The coater's chamber is a glass tube standing between two flat aluminium faces. Each end of the tube needs a seal that stays on the glass when the chamber is opened. Two per machine, 60 a year.

The tube is Ø300 outside, picked to ±2 mm, with a 7 mm wall and ground ends. The lower metal face has a Ø284 bore, and a wall of Ø309 and 18 mm high stands round part of the seal. The upper face is a plain lid.

Before pumping starts, the upper seal is pressed only by the lid's weight, about 22 N, and it must already hold enough for the pump to draw down. Then air presses with 7.2 kN. The target is 1e-5 mbar, so no grease. Users pull the seals off by hand to clean the glass.

An L-section does both jobs: a foot 5 mm thick lies under the glass and keeps it off the metal, and a skirt grips the outside. I mould it in FKM, which gives off little gas and needs no grease. The mould is two plates that part at the sealing face.

22 N spread over a flat ring would hardly seal. So a round bead stands 0.8 mm proud under the middle of the glass wall, and it touches first. Under vacuum the 7.2 kN presses it flat, with 7200 / 6440 = 1.1 MPa under the glass.

The skirt reaches 15 mm from the face, inside the 18 mm wall. The smallest tube is 298 mm, and a bore of Ø298.5 would sit 0.5 mm loose on it, with no grip. So the bore is Ø296.5, which stretches by 1.5 mm on the smallest tube and by 5.5 mm, or 1.9%, on the largest. The outside is Ø303, so the skirt is 3.25 mm thick, which makes about Ø308.5 on the largest tube and still enters the Ø309 wall.

The foot and its bead are drawn outward with the skirt, so they are moulded smaller than they sit. The foot's bore is Ø282. The bead's middle is Ø289.5, which is 3.5 mm inside the skirt's bore, half the glass wall; moulded at Ø293, where it sits on a 300 mm tube, it would end up 1.75 mm off the middle of the wall.

CAD program (FreeCAD, mm):

```python
"""Gasket. L-section, stretched over a rim of the glass. Its bead seals first under the chamber's weight, and the vacuum presses it flat."""

import FreeCAD as App
import Part
from FreeCAD import Vector

GLASS_D = 300
GLASS_WALL = 7
GASKET_D, GASKET_BORE, GASKET_FOOT, GASKET_H = 303, 282, 5, 15  # as moulded
GASKET_BEAD = (2, 0.8)  # radius, and height over the sealing face
GASKET_STRETCH = 3.5  # leaves 1.5 on the smallest tube, 298

grip, (radius, rise) = GLASS_D - GASKET_STRETCH, GASKET_BEAD

gasket = Part.makeCylinder(GASKET_D / 2, GASKET_H)
top_edge = [e for e in gasket.Edges if e.CenterOfMass.z > GASKET_H - 0.01]
gasket = gasket.makeFillet(1, top_edge)
gasket = gasket.cut(Part.makeCylinder(grip / 2, GASKET_H, Vector(0, 0, GASKET_FOOT)))
gasket = gasket.cut(Part.makeCylinder(GASKET_BORE / 2, GASKET_H))

bead = Part.makeTorus((grip - GLASS_WALL) / 2, radius, Vector(0, 0, radius - rise))  # under the middle of the wall once stretched
gasket = gasket.fuse(bead).removeSplitter()

result = gasket
Part.show(result)
```
